A drone battery holds eighteen flat cells in a stack, with foam between them. A plate on top must keep them pressed together for life.

Datum: the stack's middle, seen from above; x forward.

- Stack: 176 mm long, 150 wide.
- Four tie bars, 8 mm square with M4 threads in their tops, at x -95 and 73, y ±81. The plate lies on them. An insulating panel stands against the rear bars' backs, at x -99, and reaches 1.5 mm above their tops.
- Between x -81 and 65 the case's walls come in to y ±76.5. Near the tie bars there is room to y ±87, but in front only as far as x 81.5, where the case's solid corners begin.
- Live tabs stand 8 mm out of the stack's rear edge.
- A circuit board lies 8.5 mm above the tie bars' tops.
- Foam pressure on 168 x 146 mm: 15 kPa new, 60 kPa when the cells have swollen.
- Dry, sealed room. 200 a year.

Swollen cells push with 0.060 x 168 x 146 = 1,470 N, held only at four corners. Little height is free under the board, so the plate must be thin and strong: 4 mm of 7075-T6, laser-cut and left bare in its sealed case.

Taken as a beam 168 mm long and 150 wide, it sees 1,470 x 168 / 8 / 400 = 77 MPa on average. Held only at its corners it bows both ways, so its middle rises by about 2.5 mm with swollen cells and 0.6 with new ones, and stays about 2 mm clear of the board. A 3 mm plate would bow 2.4 times as far.

The body covers the stack but stays inside the drawn-in walls. Four ears, 14 to 16 mm wide, reach round them to the tie bars, each with a 4.5 mm hole. The stack's middle lies 11 mm ahead of the tie bars' middle, so each front ear carries about 415 N and each rear one 320 N, over 6 mm, which is little.

At the rear the edge steps back between the ears and ends flush with the cells, so almost no metal lies over the live tabs.

CAD program (FreeCAD, mm):

```python
"""Cell plate. Its four ears reach round the case's drawn-in walls to the tie bars.
X = 0 lies 16 behind the stack's middle, Z = 0 on the plate's underside."""

import math

import FreeCAD as App
import Part
from FreeCAD import Vector


def both(points):
    """The points and their mirror images across the first axis."""
    return [(a, side * b) for a, b in points for side in (1, -1)]


CLEAR = {2: 2.4, 3: 3.4, 4: 4.5, 5: 5.5, 6: 6.6, 8: 9}
CELL = (176, 150, 11)
CELL_X = 16
CELL_PLATE = 4
CELL_REAR = CELL_X - CELL[0] / 2
TIE_X = (-79, 89)
TIE_Y = 81
TIES = both([(x, TIE_Y) for x in TIE_X])


def outline(points):
    """A face in XY; the third number rounds that corner."""
    corners = [Vector(x, y, 0) for x, y, r in points]
    arcs = []
    for i, (x, y, r) in enumerate(points):
        corner = corners[i]
        back = (corners[i - 1] - corner).normalize()
        ahead = (corners[(i + 1) % len(corners)] - corner).normalize()
        angle = back.getAngle(ahead) / 2
        inward = (back + ahead).normalize()
        setback = r / math.tan(angle)
        arcs.append((corner + back * setback,
                     corner + inward * (r / math.sin(angle) - r),
                     corner + ahead * setback))
    edges = []
    for i, (start, middle, end) in enumerate(arcs):
        edges.append(Part.Arc(start, middle, end).toShape())
        edges.append(Part.LineSegment(end, arcs[(i + 1) % len(arcs)][0]).toShape())
    return Part.Face(Part.Wire(edges))


(rear, front), side, tip, nose = TIE_X, CELL[1] / 2, TIE_Y + 5, CELL_X + CELL[0] / 2
half = [(nose, side - 2, 3), (front + 7, side, 1), (front + 7, tip, 3), (front - 7, tip, 3), (front - 7, side, 1), (rear + 12, side, 1), (rear + 12, tip, 3), (rear - 4, tip, 3),
        (rear - 4, side - 2, 3), (CELL_REAR, side - 22, 10)]
shape = outline(half + [(x, -y, r) for x, y, r in half[::-1]])
plate = shape.extrude(Vector(0, 0, CELL_PLATE))
for x, y in TIES:
    plate = plate.cut(Part.makeCylinder(CLEAR[4] / 2, CELL_PLATE + 2, Vector(x, y, -1)))

result = plate
Part.show(result)
```
